- Job: the straight link between a robot arm's elbow and its wrist joint. 300 a year.
- Datum: the elbow's Ø90 shoulder. Its neck is 90 long: Ø78.94 for the first 20, then Ø78.44. It has a 3.05 wide keyway at 0° and eighteen 90° countersinks, Ø8.8, at 6.6, every 20° from 10°.
- A spring strip, 7.5 wide and 0.5 thick, must lie flush over that joint.
- Wrist end: the joint's shoulder stands at 429.0, with a Ø78.94 spigot 7.8 long. It bolts to a ring, Ø78.4 and 8 thick, whose wrist-side face lies at 421.2 and which is welded in.
- The ring's screws, on a Ø70 circle with Ø7 heads, are driven through the link from the elbow end.
- An O-ring 79 × 1 seals each end.
- Bending at the elbow end: 400 N m at peak, 560 in an emergency stop.
- Must come off by hand for service. Dust and splash.

The link is straight and round, so I take extruded 6061-T6 tube, Ø101.6 with a 12.7 wall, and machine it to Ø90 with a Ø78 bore. Tube extruded to the finished sizes won't do: its bore can be off by more than the 0.25 a side that the Ø78.5 seats cut away. The bore clears the screw heads, which reach Ø77.

At the elbow I bore two close-fitting seats, Ø79 and then Ø78.5. The far one is smaller, so both enter together and the tube slides on without scraping its whole length.

Eighteen M6 threads lie at 7.0, which is 0.4 farther from the shoulder than the countersinks. Cone-point screws therefore press on the far flanks and pull the tube against the shoulder. They lie behind the O-ring, so they go in with thread locker, which seals their threads. A reamed Ø3 hole at 0° takes a dowel for the keyway. The row sits in a groove 8 wide and 0.5 deep for the strip.

The holes leave about 58% of that section: 560,000 / 15,200 mm³ = 37 MPa, low for 6061-T6.

At the wrist, a Ø78.5 seat takes the ring. The tube is 428.9 long and ends 0.1 short of the joint's shoulder, so the joint seats on the ring. Chamfers at both mouths hold the O-rings. A shallow flat is milled along one side.

The model, in CadQuery:

```python
"""Forearm."""

import math
import cadquery as cq

FOREARM = 571.5
LEAD = 0.5  # lead-in chamfer
RAMP = 15
BAND = 0.5


class SMALL:
    r = 45
    port = 51.5
    ring = 8
    # Spigots, and all that the shells hide
    spigot_r = 39.5
    spigot = 7.8
    band_r = r - BAND


ELBOW_REACH = 91
NECK_RIM = 3
NECK_LONG, NECK_LAND, NECK_STEP = 90, 20, 0.25  # the neck's two sliding seats (H7/f7); the step is on the radius
NECK_SCREWS = 18
NECK_DOWEL = (3, 6)
NECK_SCREW = (6, 8)
NECK_CORNER = 1.35
WRIST_GAP = 0.1  # the wrist joint seats on the ring in the tube, and not on the tube's end
WRIST_SEAT = 39.25
WRIST_THICK = 8
FORE_LONG, FORE_BORE = FOREARM - ELBOW_REACH - SMALL.port - WRIST_GAP, 39
FORE_FLAT = (146, 1.15, 22)


def ramp(rise):
    """The length of a lead-in that rises so far."""
    return rise / math.tan(math.radians(RAMP))


def flat_cut(r, long, flat):
    """The shallow flat along a tube, on its +x side, with both ends run out."""
    length, depth, run_out = flat
    return (
        cq.Workplane("XZ")
        .center(r - depth + run_out, long / 2)
        .slot2D(length + 2 * run_out, 2 * run_out, 90)
        .extrude(r / 2, both=True)
    )


NECK_ROW = NECK_RIM + SMALL.ring / 2
FORE_OUTSIDE = [(SMALL.r - 0.3, 0), (SMALL.r, 0.3), (SMALL.r, NECK_RIM), (SMALL.band_r, NECK_RIM), (SMALL.band_r, NECK_RIM + SMALL.ring), (SMALL.r, NECK_RIM + SMALL.ring),
                (SMALL.r, FORE_LONG - 0.3), (SMALL.r - 0.3, FORE_LONG)]
FAR_SEAT = NECK_LONG - NECK_LAND - ramp(LEAD)
FORE_SOCKET = [(SMALL.spigot_r + NECK_CORNER, 0), (SMALL.spigot_r, NECK_CORNER), (SMALL.spigot_r, FAR_SEAT - ramp(NECK_STEP)), (SMALL.spigot_r - NECK_STEP, FAR_SEAT),
               (SMALL.spigot_r - NECK_STEP, NECK_LONG + 1), (FORE_BORE, NECK_LONG + 2)]
WRIST_FACE = FORE_LONG + WRIST_GAP - SMALL.spigot
WRIST_SOCKET = [(FORE_BORE, WRIST_FACE - WRIST_THICK), (WRIST_SEAT, WRIST_FACE - WRIST_THICK), (WRIST_SEAT, WRIST_FACE), (SMALL.spigot_r, WRIST_FACE),
                (SMALL.spigot_r, FORE_LONG - NECK_CORNER), (SMALL.spigot_r + NECK_CORNER, FORE_LONG)]


def neck_hole(d, angle):
    """A radial hole through the neck's wall."""
    deep = SMALL.band_r - SMALL.spigot_r + 1
    return (
        cq.Workplane("YZ", origin=(SMALL.band_r - deep, 0, NECK_ROW))
        .circle(d / 2)
        .extrude(deep + 1)
        .rotate((0, 0, 0), (0, 0, 1), angle)
    )


part = (
    cq.Workplane("XZ")
    .polyline(FORE_OUTSIDE + (FORE_SOCKET + WRIST_SOCKET)[::-1])
    .close()
    .revolve(360, (0, 0, 0), (0, 1, 0))
    .cut(flat_cut(SMALL.r, FORE_LONG, FORE_FLAT))
)
for k in range(NECK_SCREWS):
    part = part.cut(neck_hole(NECK_SCREW[0], 360 * (k + 0.5) / NECK_SCREWS))
part = part.cut(neck_hole(NECK_DOWEL[0], 0))

result = part
```
